Three circuit boards of a satellite computer lie one above another and share 40 signals. This connector stands on the middle board and joins it to both others.

- Boards are 1.6 mm thick, with 12.7 mm clear between faces.
- Contacts: two rows of 20, both pitches 2.54 mm, through 1 mm plated holes.
- Below: a socket whose top is 8.5 mm above the lower board, with openings 5.84 mm deep.
- Above: 0.64 mm square pins that reach 8.38 mm below the upper board, from a header body 2.54 mm high.
- At least 4 mm of pin must enter at each joint.
- The boards must come apart for repair. Spacers, not the connector, carry launch loads.
- One satellite holds one; four satellites are built a year.

Four pieces a year cannot pay for a mould, so this is a catalogue stack-through strip with a body of glass-filled PBT.

The body is 5 x 51 mm and 8.5 mm high. The upper pins then enter 8.5 + 8.38 - 12.7 = 4.2 mm, and 1.7 mm remains between this body and the header above.

The 0.64 mm square tails are 10 mm long. After the 1.6 mm board, 8.4 mm is left; 4.2 mm of it crosses the gap and 4.2 mm enters the socket below. Both joints therefore pass the 4 mm asked for, and neither pin reaches the bottom of its 5.84 mm opening. The same soldered tails serve this connector's own board and the one beneath, so no second connector is needed on the underside.

The model, in CadQuery:

```python
"""Stack connector. Stands on its board; long tails pass through it into the socket below."""

import cadquery as cq

STACK_SIZE = (5, 51, 8.5)
STACK_PITCH = 2.54
STACK_PIN = 0.64
STACK_HOLE = 1
STACK_TAILS, STACK_POST = (2.6, 10), 5.84  # Samtec SSQ-120-01 and -03, and TSW-120-07: the pins enter 4.2
tail = STACK_TAILS[1]

result = (
    cq.Workplane("XY")
    .box(*STACK_SIZE, centered=(True, True, False))
    .rarray(STACK_PITCH, STACK_PITCH, 2, 20)
    .rect(STACK_PIN, STACK_PIN)
    .extrude(-tail)
    .faces(">Z")
    .workplane(origin=(0, 0, 0))
    .rarray(STACK_PITCH, STACK_PITCH, 2, 20)
    .rect(STACK_HOLE, STACK_HOLE)
    .cutBlind(-STACK_POST)
)
```
